This housing carries a dividing head's spindle and tilts −5° to 95° in a cradle. Datum: spindle axis y (nose positive) crosses tilt axis z; x is up. Sizes in mm.

- Cradle: 160 bores, z ±59.5 to ±85, each clamped with 25 kN. Between them: radius 88.5, open in front.
- Front bush 70, y 32 to 87. Rear journal 40, y −58 to −24; nuts 68 behind −62.
- Worm sleeve 42, along z at (−49.9, 2.3), flange at z −88. M6 holes there: (−49.9, 33.3), (−2.3, 13.2).
- Clamp pillar 20 at (36, 19), foot z −71; M12 screw below it pulls 4,200 N.
- Inside: wheel 75, y −22 to 8; collar 78 × 76, y 9 to 29.
- Lid 152, z 80 to 88; three M5, radius 70.
- Fixed stop pin 6 at (−42.75, 74.05), top z −55.5; vernier at (60, −64.4), beside z 59.5.

Oiled daily; 600 yearly.

Grey iron, sand cast with a core, gives a stiff housing with room inside. The chamber is open at the lid end, so the core is well supported and wheel and collar can be lowered in. Its 64 mm radius leaves 17 mm of wall in the 81 mm drum.

Bosses stay solid round the front bush, rear journal and worm sleeve, and all bores are machined from one datum. The end wall is 20 mm thick, which leaves 17 mm of iron under the pillar for the clamp screw's pull.

The journals are 159.96 mm. Strap pressure is about 25,000 / (160 × 25) = 6 MPa. Bands of 88 mm radius form shoulders that locate the body sideways. One carries degree lines 0.2 mm deep; the other has an 8 mm wide notch whose ends meet the stop pin after 100°. The rim round the lid is only 4 mm thick. Three drilled ways take oilers.

CAD program (CadQuery, mm):

```python
"""Swivel body."""

from math import cos, degrees, radians, sin
import cadquery as cq

RUN = 0.04
SIDE_PLAY = 0.05
EDGE = 0.5
TILT, TILT_RANGE = 5, 100
OILER_D = 8
THRUST = 59.5
JOURNAL_D = 160
TILT_PIN_R, TILT_PIN_AT, TILT_PIN_D, NOTCH_W, NOTCH_Z = 85.5, 120, 6, 8, -54.5
VERNIER_AT = -47
DRUM_R, BAND_R, BAND_Z, BODY_END = 81, 88, 46, 88
RECESS_D, RECESS_Y = 73, -62
BOSS_D, BOSS_Y, BUSH_D, REAR_D = 86, 87, 70, 40
CHAMBER_R, CHAMBER_FLOOR, CHAMBER_Y, WHEEL_ROOM = 64, -68, (-28, 31), 42
LID_D = 152
LID_Z = 80
LID_SCREW_R = 70
TICK = 0.2
TILT_TICK_L = 5
CENTRES = 48
SLEEVE_D = 42
THROW = 3
THROW_AT = -50
SLEEVE_TOP = 60
ARC_R = 31
ARC_AT = 90
LEVER_AT = -5
LEVER_D = 12
STOP_D = 18
STOP_REACH = 46.5
CLAMP_XY = (36, 19)
CLAMP_M = 12
PILLAR_D = 20
PILLAR_FOOT = -71
WALL = 8
BOSS_OILER_Y, REAR_OILER_Y = 78, -44


def polar(r, angle):
    return r * cos(radians(angle)), r * sin(radians(angle))


def circle_of(r, count, start=0):
    return [polar(r, start + 360 * k / count) for k in range(count)]


def rod(d, start, end, at=(0, 0)):
    """An upright cylinder from z = start to z = end."""
    return cq.Workplane("XY", origin=(*at, start)).circle(d / 2).extrude(end - start)


def rod_y(d, start, end):
    """A cylinder on the y axis from y = start to y = end."""
    return cq.Workplane("XZ", origin=(0, start, 0)).circle(d / 2).extrude(start - end)


PITCH = {3: 0.5, 4: 0.7, 5: 0.8, 6: 1, 8: 1.25, 10: 1.5, 12: 1.75, 14: 2, 16: 2}


def tap_drill(m):
    return round(m - PITCH[m] + 0.01, 1)


def tapped(m, depth, at, way=-1):
    """A blind tapped hole, down (way -1) or up (way 1) from a point; it goes on deeper at its core size to the drill point."""
    core, end = tap_drill(m), depth + 2 * PITCH[m]
    line = [(0, 0), (m, 0), (m, depth), (core, depth), (core, end), (0, end + 0.3 * core)]
    return (
        cq.Workplane("XZ", origin=at)
        .polyline([(d / 2, way * z) for d, z in line])
        .close()
        .revolve(360, (0, 0, 0), (0, 1, 0))
    )


def degree_scale(zero, marks, edge, length):
    """Lines (angle, from, to) along a drum; fives are half as long again, tens twice as long."""
    return [(zero + k, edge, edge + length * (2 + (k % 5 == 0) + (k % 10 == 0)) / 2) for k in marks]


def engraved(r, lines):
    vee = [(r - TICK, 0), (r + TICK, -TICK), (r + TICK, TICK)]
    return cq.Compound.makeCompound([
        cq.Workplane("XY", origin=(0, 0, start))
        .polyline(vee)
        .close()
        .extrude(end - start)
        .rotate((0, 0, 0), (0, 0, 1), angle)
        .val()
        for angle, start, end in lines
    ])


WORM_IN_SLEEVE = polar(THROW, THROW_AT)
SLEEVE_AT = (-CENTRES - WORM_IN_SLEEVE[0], -WORM_IN_SLEEVE[1])
SLEEVE_END = cq.Vector(*SLEEVE_AT, -BODY_END)
LOCK_SEAT = SLEEVE_END + cq.Vector(*polar(ARC_R, ARC_AT))
STOP_SEAT = (
    SLEEVE_END
    + cq.Vector(*polar(STOP_REACH, LEVER_AT))
    + cq.Vector(*polar((LEVER_D + STOP_D) / 2, LEVER_AT + 90))
)
TILT_SCALE = degree_scale(VERNIER_AT, range(-TILT - 6, TILT_RANGE - TILT + 7), THRUST, -TILT_TICK_L)
BODY_OILERS = [
    (cq.Plane((BOSS_D / 2 - 0.5, BOSS_OILER_Y, 0), (0, 1, 0), (1, 0, 0)), 10),  # cone bearing
    (cq.Plane((0, REAR_OILER_Y, -BODY_END), (1, 0, 0), (0, 0, -1)), 70),  # rear journal and thrust nut
    (cq.Plane((DRUM_R - 0.5, 0, 0), (0, 1, 0), (1, 0, 0)), 20),  # wheel, and the well under it in which the worm and its journals run
]


def edges_at(piece, *points):
    """The curved edges nearest to the points."""
    edges = piece.edges("not %LINE").vals()
    return [min(edges, key=lambda e: e.distance(cq.Vertex.makeVertex(*at))) for at in points]


def body_casting():
    """The outside of the drum: bands, journals and the boss of the front bearing."""
    band, journal, shoulder = 2 * BAND_R, JOURNAL_D - RUN, THRUST - SIDE_PLAY / 2
    end = [(2 * DRUM_R, BAND_Z - 5), (band, BAND_Z), (band, shoulder - EDGE), (band - 2 * EDGE, shoulder),
           (journal, shoulder), (journal, BODY_END - EDGE), (journal - 2 * EDGE, BODY_END), (0, BODY_END)]
    line = [(d / 2, -z) for d, z in end[::-1]] + [(d / 2, z) for d, z in end]
    section = (
        cq.Sketch()
        .polygon(line + line[:1])
        .vertices(cq.selectors.BoxSelector((DRUM_R - 0.1, -BAND_Z, -1), (DRUM_R + 0.1, BAND_Z, 1)))
        .fillet(5)
    )
    boss = cq.Solid.makeCone(BOSS_D / 2 + 0.5, BOSS_D / 2, 22, cq.Vector(0, BOSS_Y - 22, 0), cq.Vector(0, 1, 0))
    return (
        cq.Workplane("XZ")
        .placeSketch(section)
        .revolve(360, (0, 0, 0), (0, 1, 0))
        .union(cq.Workplane(obj=boss))
    )


def chamber():
    """The cored room round the worm wheel, less the bosses of the bearings, the eccentric and the rear oil way."""
    oil_way = cq.Workplane("XY", origin=(0, REAR_OILER_Y - 15, 0)).slot2D(30 + 28, 28, 90).extrude(-BODY_END)
    return (
        rod(2 * CHAMBER_R, CHAMBER_FLOOR, BODY_END)
        .cut(rod(SLEEVE_D + 2 * WALL, -100, 100, SLEEVE_AT))
        .cut(cq.Workplane("XY", origin=(-CHAMBER_R, 0, 0)).box(40, 2 * CHAMBER_R, 200))
        .edges("|Z and <X")
        .fillet(5)
        .faces("<Z")
        .edges()
        .fillet(4)
        .cut(rod_y(BOSS_D + 2, CHAMBER_Y[1], 90))
        .cut(rod_y(60, -90, CHAMBER_Y[0]))
        .cut(rod_y(BOSS_D + 2, -90, RECESS_Y + 12))
        .cut(oil_way)
        .union(rod_y(2 * WHEEL_ROOM, CHAMBER_Y[0] + 2, CHAMBER_Y[1]))
    )


NOTCH_SPARE = degrees((NOTCH_W - TILT_PIN_D) / 2 / TILT_PIN_R)
NOTCH_ARC = (TILT_PIN_AT - TILT + NOTCH_SPARE, TILT_PIN_AT - TILT + TILT_RANGE - NOTCH_SPARE)

body = (
    body_casting()
    .cut(chamber())
    .cut(rod(LID_D, LID_Z, 100))
    .cut(rod_y(BUSH_D, 0, 100))
    .cut(rod_y(REAR_D, RECESS_Y, 0))
    .cut(rod_y(RECESS_D, -100, RECESS_Y))
)
mouths = ((0, LID_D / 2, BODY_END), (0, -DRUM_R, RECESS_D / 2), (0, BOSS_Y, BUSH_D / 2), (0, BOSS_Y, BOSS_D / 2))
body = body.newObject(edges_at(body, *mouths)).chamfer(EDGE)

body = (
    body
    .cut(rod(SLEEVE_D, -100, SLEEVE_TOP + 1, SLEEVE_AT))
    .cut(rod(SLEEVE_D - 0.5, SLEEVE_TOP + 1, 100, SLEEVE_AT))
    .cut(rod(PILLAR_D, PILLAR_FOOT, 0, CLAMP_XY))
    .cut(rod(CLAMP_M + 0.5, -BODY_END, PILLAR_FOOT, CLAMP_XY))
)
for x, y in circle_of(LID_SCREW_R, 3):
    body = body.cut(tapped(5, 10, (x, y, LID_Z)))
for seat in (LOCK_SEAT, STOP_SEAT):
    body = body.cut(tapped(6, 14, seat.toTuple(), way=1))
for plane, depth in BODY_OILERS:
    body = body.cut(cq.Workplane(plane).workplane(offset=2).circle(OILER_D / 2).extrude(-depth - 2))
body = body.cut(engraved(BAND_R, TILT_SCALE))

# its ends stop the tilt
first, last = NOTCH_ARC
middle = (first + last) / 2
inner, outer = TILT_PIN_R - NOTCH_W / 2, TILT_PIN_R + NOTCH_W / 2
notch = (
    cq.Workplane("XY", origin=(0, 0, NOTCH_Z))
    .moveTo(*polar(inner, first))
    .threePointArc(polar(inner, middle), polar(inner, last))
    .tangentArcPoint(polar(outer, last), relative=False)
    .threePointArc(polar(outer, middle), polar(outer, first))
    .tangentArcPoint(polar(inner, first), relative=False)
    .close()
    .extrude(-10)
)

result = body.cut(notch)
```
